A drone's flight controller, 66 x 46 x 18 mm and 65 g, has to sit over a 184 mm round opening in the hub's upper plate. Design what carries it across. Measured from the opening's centre, x forward, the plate offers four M3 threads at (±100, ±22) mm. The controller lies on a soft pad, centred at x = -6 mm, and has plugs at its front and rear ends. Cables from both ends go down through the opening, and the plugs of a board below must stay within reach of fingers. The rotors shake the frame at about 77 Hz in hover. The space is dry, under a cover, and 200 are needed each year.

The load is only 65 g, so for strength alone 1.5 mm would do, but stiffness asks for more. The bridge is a flat strip of 4 mm 6061, cut by laser and anodised. It needs no bends, since the plate's threads lie level on both sides of the opening.

It measures 212 x 58 mm, which leaves 6 mm from the end screws' centres to the edge and 7 mm at the sides.

Two windows of 52 x 38 mm lie before and behind the controller. They pass its cables and let fingers through, and leave side strips 10 mm wide. Between them the metal is whole from x = -42 to 36 mm, so the controller, from -39 to 27 mm, has a full seat for its pad.

A thin strip can resonate. At 1.5 mm its middle would give way at about 4.7 N/mm if its ends hinge and 19 N/mm if they are clamped. With 83 g there, the controller and the metal under it, its own frequency would be √(k/m)/2π = 38 to 76 Hz, which reaches the rotors' 77 Hz.

At 4 mm the strip is 19 times as stiff and the moving mass is 114 g, so its own frequency is about 140 Hz even with hinged ends. The bridge then weighs 91 g, 57 g more than at 1.5 mm, and is held by M3 x 8 screws. Each rotor has two blades, so it also pushes at twice 77 Hz, about 154 Hz, which lies near the strip's own frequency if its ends hinge. Whether the controller stays quiet on its pad at both is to be tested.

CAD program (CadQuery, mm):

```python
"""Bridge."""

import cadquery as cq

M3_CLEAR = 3.4
BRIDGE_L, BRIDGE_W, BRIDGE_T = 212, 58, 4  # thick enough to keep its own frequency above the rotors' 77 Hz


def four(x, y):
    return [(sx * x, sy * y) for sx in (1, -1) for sy in (1, -1)]


BRIDGE_SPOTS = four(100, 22)

windows = (
    cq.Workplane("XY")
    .pushPoints([(62, 0), (-68, 0)])
    .rect(52, 38)
    .extrude(BRIDGE_T)
    .edges("|Z")
    .fillet(8)
)

result = (
    cq.Workplane("XY")
    .rect(BRIDGE_L, BRIDGE_W)
    .extrude(BRIDGE_T)
    .edges("|Z")
    .fillet(6)
    .cut(windows)
    .pushPoints(BRIDGE_SPOTS)
    .circle(M3_CLEAR / 2)
    .cutThruAll()
)
```
